This plate closes the tail of a linear module and braces the block that carries the end stops. With x measured inward from its outer face, y from the screw axis and z from the underside, the base (94 wide, 51 high), the cover (80 wide, crown z 79) and the block all end at x 10. The block has a 26 mm bore at z 46 and M4 threads at y ±17.5, z 46. The cover has M4 threads at y ±17.5, z 72. Inside the bore the screw's 10 mm end stops 1 mm short of the block's face, with a circlip reaching 7.5 mm from the axis, and a bearing ring lies 3.5 mm in that must stay free to move. After an overrun the carriage keeps pushing the block outward with 1,357 N at z 55.5; the block's foot is at z 10. Square nuts in the base's slots, from z 2.5 up, must stay in. We build 1,200 a year.

The push after an overrun tries to tip the block about its foot: 1,357 N × 45.5 mm. The plate ties the block's top to the cover 62 mm above that foot, which puts about 1,000 N on the two upper M4 screws, 500 N each. A 10 mm plate of 6061-T6 takes that easily and leaves 5.5 mm under the sunk heads.

It is milled in two set-ups and anodised. The outline follows base and cover, 0.5 mm proud of the cover, and starts at z 1, so it covers the ends of the nut slots without touching the machine.

A ring on the inner face, 25.95 across and 1.5 high, enters the block's bore and sets plate and block on one centre. It is bored 18, which clears the screw's end and the circlip, and it stands 2 mm clear of the bearing. The bearing can move 1 mm, until the screw's end meets the plate; the 418 mm steel screw grows only about 0.24 mm if it warms by 50 K. Two further M4 screws at z 46 draw the block flat to the plate.

CAD program (build123d, mm):

```python
"""Tail plate."""

from build123d import *

CLEARANCE = {3: 3.4, 4: 4.5, 5: 5.5}
EDGE = 0.4  # chamfer on edges and hole mouths
WIDTH = 94
AXIS_Z = 46
PLATE_T = 10
COVER_W = 80
COVER_CROWN_Z = 79
COVER_EAVE_Z = 76
PORT_Y, PORT_Z = 17.5, 72  # screw ports for the end plates
PLATE_FOOT_Z, PLATE_HIP_Z, PLATE_WAIST_Z = 1, 49.5, 55.5
PLATE_PROUD = 0.5  # beyond the cover
PLATE_RADII = dict(foot=1.5, hip=4, waist=6, eave=3)
PLATE_BORE_D, PLATE_BORE_DEPTH = 7.5, 4.5  # counterbores of the M4 screws
TAIL_PILOT_L, TAIL_PILOT_BORE = 1.5, 18  # a ring, clear of the screw's end
PILOT_PLAY = 0.05  # taken off spigots
TAIL_BEARING = dict(bore=10, ring=15.1, outside=26)  # 6000
SIDES = (-1, 1)
DOWN = (Align.CENTER, Align.CENTER, Align.MAX)
UP = (Align.CENTER, Align.CENTER, Align.MIN)


def pair(y, z):
    return [(side * y, z) for side in SIDES]


PORTS = pair(PORT_Y, PORT_Z)
TAIL_HOLES = pair(PORT_Y, AXIS_Z)


def facing(way, points):
    """Places on a face that looks that way."""
    return Locations(*[Plane(point, z_dir=way).location for point in points])


def end_face(x, way, points):
    """Places (y, z) on an end face at x, which looks inward, to the motor (1), or outward (-1)."""
    return facing((way, 0, 0), [(x, y, z) for y, z in points])


def drilled(diameter, depth, mouth=0):
    Cylinder(diameter / 2, depth, align=DOWN, mode=Mode.SUBTRACT)
    if mouth:
        Cone(diameter / 2, diameter / 2 + mouth, mouth, align=DOWN, mode=Mode.SUBTRACT)


def symmetric_outline(corners, crown=None):
    """A section from the corners (y, z, radius) of its right half, bottom to top; closed by an arc through the crown, if it has one."""
    right = [(y, z) for y, z, _ in corners]
    left = [(-y, z) for y, z in reversed(right)]
    with BuildSketch() as outline:
        with BuildLine():
            Polyline(*left, *right)
            if crown:
                ThreePointArc(right[-1], (0, crown), left[0])
            else:
                Line(right[-1], left[0])
        make_face()
        for y, z, radius in corners:
            if radius:
                fillet([v for v in outline.vertices() if abs(abs(v.X) - y) + abs(v.Y - z) < 0.01], radius)
    return outline.sketch


def plate_outline():
    side, upper, r = WIDTH / 2, COVER_W / 2 + PLATE_PROUD, PLATE_RADII
    return symmetric_outline([(side, PLATE_FOOT_Z, r["foot"]), (side, PLATE_HIP_Z, r["hip"]), (upper, PLATE_WAIST_Z, r["waist"]),
                              (upper, COVER_EAVE_Z + PLATE_PROUD, r["eave"])], COVER_CROWN_Z + PLATE_PROUD)


outline = plate_outline()
with BuildPart() as plate:
    extrude(Plane.YZ * outline, PLATE_T, dir=(1, 0, 0))
    chamfer(plate.faces().filter_by(Axis.X).edges(), EDGE)
    with end_face(PLATE_T, 1, [(0, AXIS_Z)]):  # pilot in the tail block's bore
        Cylinder((TAIL_BEARING["outside"] - PILOT_PLAY) / 2, TAIL_PILOT_L, align=UP)
    chamfer(plate.faces().sort_by(Axis.X)[-1].edges(), EDGE)
    with end_face(PLATE_T + TAIL_PILOT_L, 1, [(0, AXIS_Z)]):
        drilled(TAIL_PILOT_BORE, TAIL_PILOT_L)
    with end_face(0, -1, PORTS + TAIL_HOLES):
        drilled(CLEARANCE[4], PLATE_T)
        drilled(PLATE_BORE_D, PLATE_BORE_DEPTH, EDGE)

result = plate.part
```
